Where the front and rear covers of a robot's trunk meet, this part ties both to the frame. Coordinates are x sideways from the middle, y rearward from the drive axle and z up from the floor. A 12 mm post with an M5 thread ends at x = -179, y = 78, z = 330. The front cover's inner face lies at x = -219 and ends at y = 60; the part stays with this cover for good. The rear cover continues from there and comes off for service: its M4 screw enters from outside at about y = 77, z = 341. A frame upright begins at y = 102, and nothing may hang below z = 330. Someone tugging at the cover's edge loads the part with 100 N. It works indoors; 120 a year are needed.

Three fixings meet here against a slightly tapering wall. Printed in ABS, the part takes that taper without a mould, and it bonds to an ABS cover.

A block 22 mm high and 14 mm thick lies along the wall from y = 34 to 90. Its first 26 mm are bonded to the front cover: 26 × 22 = 572 mm², so 100 N loads the adhesive with 0.17 MPa on average. A tug at the cover's edge acts 13 mm from the bond's middle, and raises this there to 0.17 × (1 + 6 × 13 / 26) = 0.7 MPa; a structural acrylic adhesive holds several MPa on ABS. The rest reaches behind the rear cover, where a 5 mm hole takes a melted-in M4 brass insert, since that screw is undone at every service and would wear a plastic thread.

A foot 22 mm wide and 6 mm thick runs inward over the post, with a 5.5 mm hole for its M5 screw. The part is printed standing on this foot, which gives it a flat seat, with 60% infill for the screws' pressure.

The model, in CadQuery:

```python
"""Lower left lug."""

import math
import cadquery as cq

WALL = 3  # of the vacuum-formed shells
BOND = 0.1  # glue line between the front shell and the lug; the adhesive also fills what forming has thinned
INSERT_D = 5
BAND_TOP = 326
SEAM_Y = 60
SHELL_DRAFT = 1.5
TRUNK = [(290, 223, 325, 170, 3.3), (470, 219, 322, 154, 3.3), (600, 211, 327, 138, 3.4), (700, 202, 319, 130, 3.5),
         (800, 194, 298, 128, 3.3), (900, 192, 276, 133, 2.9), (1000, 192, 264, 138, 2.8), (1150, 192, 256, 140, 2.8)]
REAR_FULLNESS = 4


def tan(degrees):
    return math.tan(math.radians(degrees))


CLEAR = {3: 3.4, 4: 4.5, 5: 5.5, 6: 6.6, 10: 11}  # clearance holes, ISO 273 medium
PLATE_T = 5
DECK_Z = 737
DECK_TOP = DECK_Z + PLATE_T
LUG_Y, LUG_H, LUG_X, LUG_SCREW_Y = (34, 90), 22, (179, 161), (78, 74)  # x of the lower and of the upper lug's screw
LUG_Z = (BAND_TOP + 4, DECK_TOP)
LUG_T = 14
LUG_FOOT = (22, 6, 8)


def eased(rows, at):
    """The values of a table between its rows, on curves that never overshoot."""
    rates = [[(v - u) / (b[0] - a[0]) for u, v in zip(a[1:], b[1:])] for a, b in zip(rows, rows[1:])]
    first = rates[0] if rows[0][0] else [0] * len(rates[0])  # what starts at the nose is level there
    slopes = [first, *([2 * p * q / (p + q) if p * q > 0 else 0 for p, q in zip(a, b)] for a, b in zip(rates, rates[1:])), rates[-1]]
    k = min(max(sum(r[0] <= at for r in rows) - 1, 0), len(rows) - 2)
    h = rows[k + 1][0] - rows[k][0]
    t = (at - rows[k][0]) / h
    return [(1 + 2 * t) * (1 - t) ** 2 * a + t * (1 - t) ** 2 * h * p + t * t * (3 - 2 * t) * b + t * t * (t - 1) * h * q
            for a, b, p, q in zip(rows[k][1:], rows[k + 1][1:], slopes[k], slopes[k + 1])]


def quarter(half, depth, fullness, draft):
    """A quarter of a full oval from its nose to its side, and the length run at each point."""
    turns = [k * math.pi / 400 for k in range(201)]
    rise = [max(math.cos(t), 0) ** (2 / fullness) for t in turns]
    points = [((half - tan(draft) * depth * v) * math.sin(t) ** (2 / fullness), depth * v) for t, v in zip(turns, rise)]
    run = [0]
    for a, b in zip(points, points[1:]):
        run.append(run[-1] + math.dist(a, b))
    return points, run


def station(oval, way, inset=0):
    """(across, along) at that share of the way from an oval's nose to its side, moved inward by inset."""
    points, run = quarter(*oval)
    k = min(sum(r <= way * run[-1] for r in run) - 1, len(points) - 2)
    (x0, y0), (x1, y1), step = points[k], points[k + 1], run[k + 1] - run[k]
    t = (way * run[-1] - run[k]) / step
    x, y = x0 + (x1 - x0) * t + inset * (y1 - y0) / step, y0 + (y1 - y0) * t - inset * (x1 - x0) / step
    return (oval[0] - inset, 0) if way == 1 else (x if way else 0, y)


def trunk_point(side, way, z, inset):
    """A point of the trunk's right half; side is -1 for the front and 1 for the rear."""
    half, front, rear, fullness = eased(TRUNK, z)
    oval = (half, front, fullness, SHELL_DRAFT) if side < 0 else (half, rear, REAR_FULLNESS, SHELL_DRAFT)
    x, y = station(oval, way, inset)
    return x, SEAM_Y + side * y, z


def facing(surface, way, z):
    """The plane that touches a skin at one of its points, and looks outward."""
    at = cq.Vector(surface(way, z))
    along = cq.Vector(surface(way + 0.005, z)) - cq.Vector(surface(way - 0.005, z))
    out = along.cross(cq.Vector(surface(way, z + 2)) - cq.Vector(surface(way, z - 2)))
    return cq.Plane(origin=at, normal=out if out.x > 0 else out * -1)


SEAM_SEATS = [facing(lambda s, z: trunk_point(1, s, z, 0), 0.95, z + LUG_H / 2) for z in LUG_Z]


def bore(plane, d, start, end):
    return cq.Workplane(plane).workplane(offset=start).circle(d / 2).extrude(end - start)


def lug_outline(height):
    half = eased(TRUNK, height)[0] - WALL - BOND - 0.05
    return [(half - LUG_T, LUG_Y[0]), (half - (SEAM_Y - LUG_Y[0]) * tan(SHELL_DRAFT) - 0.05, LUG_Y[0]), (half, SEAM_Y),
            (half - (LUG_Y[1] - SEAM_Y) * tan(SHELL_DRAFT) - 0.1, LUG_Y[1]), (half - LUG_T, LUG_Y[1])]


def seam_lug(level):
    """Bonded into the front shell at the seam and screwed down to the frame; the rear shell is screwed to its tail."""
    x, z = LUG_X[level], LUG_Z[level]
    lug = (
        cq.Workplane("XY", origin=(0, 0, z))
        .polyline(lug_outline(z)).close()
        .workplane(offset=LUG_H)
        .polyline(lug_outline(z + LUG_H)).close()
        .loft(ruled=True)
    )
    width, t, past = LUG_FOOT
    reach = eased(TRUNK, z)[0] - 10 - (x - past)
    foot = (
        cq.Workplane("XY", origin=(x, LUG_SCREW_Y[level], z))
        .moveTo(reach / 2 - past, 0).rect(reach, width)
        .moveTo(0, 0).circle(CLEAR[5] / 2)
        .extrude(t)
    )
    return lug.union(foot).cut(bore(SEAM_SEATS[level], INSERT_D, -WALL - LUG_T - 2, 0))


result = seam_lug(0).mirror("YZ")
```
